At a robot's shoulder, loose wires leave a flat duct, turn through a right angle and enter a tube that rotates with the arm through 260°. Design the piece between them. It stands still, guides the wires round the turn and keeps them off the tube's moving edge.

All sizes lie on the tube's axis, measured from the rear of a fixed steel plate.
- The plate is 6.35 mm thick, with a 64 mm hole. Its rear face has three M4 threads on a 75 mm circle.
- The tube is 38.1 mm outside and 35.1 mm inside, and ends 10 mm behind the plate.
- A rubber face seal on the tube, 48 mm across, wants a smooth surface 12 mm behind the plate.

The thickest line is 3.9 mm. The wires are greased and rub at every arm movement. Expect to make 150 a year.

Wires will slide on this piece for its whole life, so it is acetal: slippery, with no paint to wear through. At 150 a year it is turned from rod, and no mould is needed.

The throat is 32 mm, narrower than the tube's 35.1 mm bore, so the wires pass 1.5 mm clear of the turning edge. Towards the duct it opens in a bell of 14 mm radius, over three times the thickest line.

Behind the throat a recess of 42 mm, 4 mm deep, takes the tube's end with about 2 mm of room all round and in depth. The rear face round it, out to 60 mm, is the seal's running surface.

A flange, 86 mm across and 6 mm thick, lies against the plate's rear with three screws. A 63.7 mm spigot centres it in the plate's hole.

The part in FreeCAD (millimetres):

```python
"""Duct bush. The tube's axis is z. The plate's rear face lies at z = 220, with the duct toward +z and the tube toward -z."""

import FreeCAD as App
import Part
from FreeCAD import Vector
from math import cos, radians, sin


def polar(r, angle, at=(0, 0)):
    return at[0] + r * cos(radians(angle)), at[1] + r * sin(radians(angle))


def bolt_circle(d, count, start=0, at=(0, 0)):
    return [polar(d / 2, start + 360 * k / count, at) for k in range(count)]


CLEAR = {3: 3.4, 4: 4.5, 5: 5.5, 6: 6.6, 8: 9.0, 10: 11.0, 12: 13.5, 16: 17.5}  # ISO 273
SPOUT_Y = 220
DUCT_EYE = 64
BUSH_Y, BUSH_FLANGE_T, BUSH_THROAT, BUSH_BELL = (208, 227), 6, 32, 14
DUCT_BUSH = ([(60, BUSH_Y[0], SPOUT_Y - BUSH_FLANGE_T), (86, SPOUT_Y - BUSH_FLANGE_T, SPOUT_Y), (DUCT_EYE - 0.3, SPOUT_Y, BUSH_Y[1])],
             [(42, BUSH_Y[0], BUSH_Y[0] + 4), (BUSH_THROAT, BUSH_Y[0] + 4, BUSH_Y[1])])
BUSH_SCREWS = bolt_circle(75, 3)


def section(corners):
    """A half section (r, z), to be revolved about z."""
    return [Vector(r, 0, z) for r, z in corners]


def stair(steps, way, edge=0.5):
    """The line (r, z) of turned steps, each outer corner chamfered. way: 1 outside, -1 in a bore."""
    line = []
    for k, (d, low, high) in enumerate(steps):
        for z, other, along in ((low, k - 1, 1), (high, k + 1, -1)):
            rise = way * (d - steps[other][0]) / 2 if 0 <= other < len(steps) else 9
            corner = [(d / 2 - way * edge, z), (d / 2, z + along * edge)][::along]
            line += corner if rise > 1.5 * edge and high - low > 3 * edge else [(d / 2, z)]
    return line


outside, bore = DUCT_BUSH

# The bell mouth is a quarter circle from the end face into the throat
bell_r, bell_z = BUSH_THROAT / 2 + BUSH_BELL, BUSH_Y[1] - BUSH_BELL
bell = section([polar(BUSH_BELL, angle, (bell_r, bell_z)) for angle in (90, 135, 180)])

outer = section(stair(outside, 1)) + [bell[0]]
inner = [bell[2]] + section(stair(bore, -1)[-3::-1]) + [outer[0]]
profile = Part.Wire(Part.makePolygon(outer).Edges + [Part.Arc(*bell).toShape()] + Part.makePolygon(inner).Edges)
bush = Part.makeSolid(Part.Face(profile).revolve(Vector(0, 0, 0), Vector(0, 0, 1), 360))

screws = [Part.makeCylinder(CLEAR[4] / 2, BUSH_FLANGE_T, Vector(x, y, SPOUT_Y - BUSH_FLANGE_T)) for x, y in BUSH_SCREWS]
bush = bush.cut(screws)

result = bush
Part.show(result)
```
